Between a robot arm and its hand sits an adapter plate, 200 a year. Angles count from the arm's dowel. Below, the arm's face has four M5 threads on a 31.5 mm circle at 45°, 135° and so on, a 20 mm centring bore and a 5 mm dowel on the same circle at 0°. Above, the hand's neck has a 53 mm flange, which the plate should not overhang. The neck centres by a spigot 19.96 mm across and 2 mm long, with four M3 screws on a 45 mm circle at 0°, 90° and so on, and a 2 mm dowel at 22.5 mm radius, 157.5°. The neck covers the M5 screws once it is on. Allow for a 3.5 kg object 200 mm out and the hand's own weight, together about 8 N m.

Both interfaces are round and share an axis, so I turn the plate from 6061 and drill it afterwards. It is 52 mm across, just inside the neck's flange, and 8 mm thick, with a 20 mm pilot 2 mm high below and a 20 mm recess above for the neck's spigot.

The M5 heads must lie under the neck, so they sink 5.3 mm into 9.5 mm counterbores, with 2.7 mm of metal beneath. The moment puts 8 / (2 × 0.0223) = 180 N on each M5 screw, little for that size. The M3 threads run right through and stand between the M5 heads.

The load leaves metal to spare. A 16 mm centre bore, three 8 mm holes on the arm's circle and seven 6.5 mm holes near the rim take weight off the end of the arm. The neck's dowel is pressed into a hole of 1.99 mm.

The part in OpenSCAD (millimetres):

```openscad
// Arm plate. Its underside follows ISO 9409-1-31.5-4-M5.

$fn = 96;

CLEARANCE_M5 = 5.5;
TIGHT = 0.01;
DOWEL_D = 2;
DOWEL_BORE = DOWEL_D - TIGHT;
FLANGE_D = 53;
FLANGE_TOP = 10;
FLANGE_PCD = 45;
NECK_PILOT_D = 20;
FLANGE_DOWEL = [FLANGE_PCD / 2, 157.5];  // radius, bearing
// ISO 9409-1-31.5-4-M5
ISO_PCD = 31.5;
ISO_PILOT = 20;
ISO_DOWEL = 5;
PILOT_H = 2;
PILOT_BORE = 16;

REGISTER_Z = 4;
LIGHTENING_HOLE = 8;
RIM_HOLE = 6.5;
RIM_HOLE_R = 21.5;

eps = 0.01;

module polar(r, degrees) {
    rotate(degrees) translate([r, 0, 0]) children();
}

// A hole from the top face down.
module hole(d, depth) {
    translate([0, 0, FLANGE_TOP - depth]) cylinder(d = d, h = depth + eps);
}

module ring_of(pcd, start = 0) {
    for (k = [0:3]) polar(pcd / 2, start + 90 * k) children();
}

module body() {
    r = FLANGE_D / 2 - 0.5;
    top = FLANGE_TOP;
    rotate_extrude() polygon([
        [PILOT_BORE / 2, 0],
        [ISO_PILOT / 2 - 0.5, 0],
        [ISO_PILOT / 2, 0.5],
        [ISO_PILOT / 2, PILOT_H],
        [r - 0.5, PILOT_H],
        [r, PILOT_H + 0.5],
        [r, top],
        [NECK_PILOT_D / 2, top],
        [NECK_PILOT_D / 2, REGISTER_Z],
        [PILOT_BORE / 2, REGISTER_Z]
    ]);
}

difference() {
    body();
    ring_of(ISO_PCD, 45) {
        hole(CLEARANCE_M5, FLANGE_TOP);
        hole(9.5, 5.3);
    }
    for (k = [0:3])
        polar(ISO_PCD / 2, 90 * k) hole(k == 0 ? ISO_DOWEL : LIGHTENING_HOLE, FLANGE_TOP);
    ring_of(FLANGE_PCD) hole(3, FLANGE_TOP);
    polar(FLANGE_DOWEL[0], FLANGE_DOWEL[1]) hole(DOWEL_BORE, FLANGE_TOP);
    for (k = [1:7])
        polar(RIM_HOLE_R, FLANGE_DOWEL[1] + 45 * k) hole(RIM_HOLE, FLANGE_TOP);
}
```
